On a lunar orbiter, a rigid line takes helium from a storage capsule over a ring-shaped propellant tank to a regulator. Four lines are needed a year.

Coordinates are in mm: x outward from the craft's axis through the capsule's middle, y along the capsule, z toward the deck, whose top is z = 0.

- Capsule coupling: tube end at (738, 330, −602), leaving along +z.
- Regulator: tube end at (531, 193, −63). The tube enters toward the craft's axis, 20° round from x, climbing 8°.
- Both fittings grip 10 mm of a 12 mm tube by a ferrule.
- Tank: outside radius 665 up to z = −240, then a shoulder of radius 150. Allow 10 for its blanket.
- Deck underside: z = −25.
- Amplifier's box, on the tank beside one of each craft's two lines: 160 wide, its middle 30° round from x, between z = −269 and −65, reaching 859 out along that radius. Allow 5 for its blanket.
- 20 bar helium, in vacuum; 6 g in launch.

Both ends are fixed in place and direction, so the work lies in the route between them. I use stainless 304 tube, 12 mm outside with a 1 mm wall. Annealed, it is soft enough for the ferrules to bite, and 20 bar stresses it by only 2 × 5/1 = 10 MPa.

The shape is bent from one length, so there is no joint to leak between the fittings. Six bends share one 30 mm centreline radius, so one former makes them all. They also let the line flex when tank and capsule move apart.

A straight of about 31 mm starts inside the capsule's coupling, and one of about 84 mm ends inside the regulator, so each nut can slide back. The line stays at least 27 mm off the tank's wall, which leaves room for the blanket. Straight up from the coupling it would hit the amplifier's box, so its corners lean away and pass the box's side by 24 mm.

CAD program (FreeCAD, mm):

```python
"""Upper pressurant line."""

import math
import FreeCAD as App
import Part
from FreeCAD import Vector

TANK_R = 515
MAIN_TOP, MAIN_ARC = -90, 150
LUG_HEIGHT = 14
VALVE_LATITUDE = 82  # latitude of the valve seats on the main tank
CAPSULE_HALF = 312
CAPSULE_OUT = 738
BOSS_SIZE = 25
BOSS_PORT = 18
YOKE_TOP = -608
YOKE_T = 8
CAPSULE_Z = YOKE_TOP - YOKE_T - BOSS_SIZE / 2
PIPE_D, PIPE_WALL, PIPE_BEND, PIPE_SOCKET, UNION_HEIGHT = 12, 1, 30, 10, 24
VALVE_SIZE = (70, 36, 36)
REGULATOR_AZIMUTH = 20


def rounded_path(points, radii):
    """Straights and arcs through points, with a radius at each inner one."""
    edges, start = [], points[0]
    for before, here, after, radius in zip(points, points[1:], points[2:], radii):
        a, b = (before - here).normalize(), (after - here).normalize()
        half = a.getAngle(b) / 2
        enter, leave = (here + way * (radius / math.tan(half)) for way in (a, b))
        middle = here + (a + b).normalize() * (radius / math.sin(half) - radius)
        edges += [Part.LineSegment(start, enter).toShape(), Part.Arc(enter, middle, leave).toShape()]
        start = leave
    return edges + [Part.LineSegment(start, points[-1]).toShape()]


def on_shoulder(azimuth, height, latitude):
    """On the main tank's forward shoulder: z out of the tank, x aft along it."""
    turn = App.Placement(Vector(), App.Rotation(Vector(0, 0, 1), azimuth))
    lean = App.Placement(Vector(TANK_R, 0, MAIN_TOP - MAIN_ARC), App.Rotation(Vector(0, 1, 0), 90 - latitude))
    return turn * lean * App.Placement(Vector(0, 0, MAIN_ARC + height), App.Rotation())


def valve_seat(azimuth):
    return on_shoulder(azimuth, LUG_HEIGHT, VALVE_LATITUDE)


UNION_SEAT = UNION_HEIGHT - PIPE_SOCKET
BOSS_PIPE_Z = CAPSULE_Z + BOSS_SIZE / 2 + UNION_SEAT


def from_valve(azimuth, length):
    return valve_seat(azimuth).multVec(Vector(VALVE_SIZE[0] / 2 - PIPE_SOCKET + length, 0, VALVE_SIZE[2] / 2))


def pressurant_run():
    """From a capsule's boss over the main tank to its regulator, in the capsule's frame."""
    s = CAPSULE_HALF + BOSS_PORT
    over = [Vector(765, 345, -480), Vector(742, 312, -390), Vector(742, 300, -230), Vector(705, 262, -115)]
    return [Vector(CAPSULE_OUT, s, BOSS_PIPE_Z), Vector(CAPSULE_OUT, s, BOSS_PIPE_Z + 36), *over, from_valve(REGULATOR_AZIMUTH, 88), from_valve(REGULATOR_AZIMUTH, 0)]


def swept_tube(points, outside, bore):
    path = Part.Wire(rounded_path(points, [PIPE_BEND] * len(points)))
    outer, inner = (
        path.makePipeShell([Part.Wire(Part.Circle(points[0], points[1] - points[0], diameter / 2).toShape())], True, False)
        for diameter in (outside, bore)
    )
    return outer.cut(inner)


result = swept_tube(pressurant_run(), PIPE_D, PIPE_D - 2 * PIPE_WALL)
Part.show(result)
```
